A robot's battery slides into a tray from the front and plugs itself in at the back. Something must then keep it there. Take the pack's front face as y 0 and the tray's floor as z 0.

The tray has two M4 nuts under its floor at x ±60, y 18, and ends at y 30. The pack is 208 wide, and its lengths vary a little. Its handle starts at z 58 and must stay free to grip. A knock on the robot throws the 13.2 kg pack forward at 30 m/s², so 400 N.

One person changes the pack through the front opening with a hexagon key. We build 200 robots a year with one each.

A plain angle does this: an upright against the pack, and a foot screwed to the tray. It is laser-cut from 3 mm S235, bent once and zinc plated.

The upright is 32 high, which leaves 26 below the handle. The angle is 160 wide, so 20 mm of foot lies outside each screw. The foot ends level with the tray, 30 from the pack. Its holes are slots 4.5 x 7.5 along the pack's length: the fitter pushes the angle hard against the pack, then tightens, and variation in length leaves no rattle.

With the force at the upright's top edge, the foot bends most at the slots: 400 N x 30.5 mm over 151 x 3²/6 mm³ gives 54 MPa.

The part in OpenSCAD (millimetres):

```openscad
// Battery retainer.

$fn = 96;

CLEAR_4 = 4.5;  // clearance hole
BATTERY_L = 300;
BATTERY_Y = 42;
CRADLE_T = 3;
CRADLE_END = 372;
BATTERY_END = BATTERY_Y + BATTERY_L;
RETAINER_W = 160;
RETAINER_H = 32;
RETAINER_HOLES = 120;
RETAINER_Y = 360;
eps = 1;

// An L of sheet of thickness t, w by h outside, with a bend of inner radius r.
module fold(w, h, t, r) {
    module core() translate([r + t, r + t]) square([w, h]);
    intersection() {
        square([w, h]);
        difference() {
            offset(r = r + t) core();
            offset(r = r) core();
        }
    }
}

// A slot along y, of width w and overall length l.
module slot(w, l) {
    hull()
        for (y = [-1, 1] * (l - w) / 2)
            translate([0, y]) circle(d = w);
}

module battery_retainer() {
    t = CRADLE_T;
    difference() {
        rotate([90, 0, 90])
            linear_extrude(RETAINER_W, center = true)
                fold(CRADLE_END - BATTERY_END, RETAINER_H, t, t);
        // slots, to set it hard against the battery
        for (x = [-1, 1] * RETAINER_HOLES / 2)
            translate([x, RETAINER_Y - BATTERY_END, -eps])
                linear_extrude(t + 2 * eps)
                    slot(CLEAR_4, CLEAR_4 + 3);
    }
}

battery_retainer();
```
